- Joins a sensor arm to an upright pole on a driverless truck. The arm must come off for service, and the pole gets no bolt holes.
- Datum: the arm's axis where it meets this part's front face; z up.
- Pole: 88.9 mm steel tube, its front 4 mm behind the datum.
- Arm: 40 mm square steel tube, welded on. Its brace, 20 mm wide, meets the same face from z −82 to z −116.
- Four 8 mm steel jaws, cut to the pole's curve, keep it from rocking. They reach 60 mm to either side of the pole's axis and 25 mm back from its front.
- Two leads pass from pole to arm on the arm's axis, with plugs up to 15 mm across. A rubber grommet for a 24 mm hole, bore 18 mm, keeps them off the steel edges.
- Load: arm and sensors, 6 kg, centred 320 mm ahead of the pole's axis, with jolts of 3 g.
- 300 a year.

The weight wants to tip the arm downward: 6 kg × 3 g × 0.32 m is about 57 N m. Two M6 U-bolts hold the saddle without a bolt hole in the pole. They sit 130 mm apart, at z 13 and z −117, so the upper one takes about 0.4 kN from this moment. Their 6.6 mm holes lie 94.9 mm apart, the pole's diameter plus one bolt.

The saddle is a U of 4 mm mild steel, laser-cut and bent twice. Its flat back touches the pole. The legs stand 120 mm apart inside and reach 26 mm past the back, so the jaws fit between leg and pole and are welded to both back and leg. The legs also keep the sheet from bending between the bolts.

It is 155 mm high, from z 26 to z −129. That takes in both bolts and leaves 13 mm under the brace for its weld. A 24 mm hole on the arm's axis takes the grommet, whose 18 mm bore passes the plugs.

CAD program (FreeCAD, mm):

```python
"""Saddle. The origin is on its front face, at the arm's middle."""

import FreeCAD as App
import Part
from FreeCAD import Vector

SIDES = (-1, 1)
CLEAR = {3: 3.4, 4: 4.5, 5: 5.5, 6: 6.6, 8: 9, 10: 11, 12: 13.5}  # clearance holes, ISO 273 medium
POLE_D = 88.9
BOOM_Z = 2092
SADDLE_T, U_BOLT_Z, U_BOLT_D = 4, (1975, 2105), 6
U_BOLT_R = (POLE_D + U_BOLT_D) / 2
LEAD_HOLE_D = 24
Y = Vector(0, 1, 0)


def block(half_width, front, radius):
    """A block from front to the flanges' ends, with its two upright front edges rounded."""
    box = Part.makeBox(2 * half_width, 30 - front, 155, Vector(-half_width, front, 26 - 155))
    edges = [e for e in box.Edges if e.BoundBox.ZLength > 1 and e.CenterOfMass.y < front + 1]
    return box.makeFillet(radius, edges)


def bore(d, depth, start, way):
    return Part.makeCylinder(d / 2, depth, Vector(*start), way)


saddle = block(62 + SADDLE_T / 2, 0, 4 + SADDLE_T).cut(block(62 - SADDLE_T / 2, SADDLE_T, 4))

holes = [bore(LEAD_HOLE_D, SADDLE_T, (0, 0, 0), Y)]
for z in U_BOLT_Z:
    for s in SIDES:
        holes.append(bore(CLEAR[6], SADDLE_T, (s * U_BOLT_R, 0, z - BOOM_Z), Y))

result = saddle.cut(holes).removeSplitter()
Part.show(result)
```
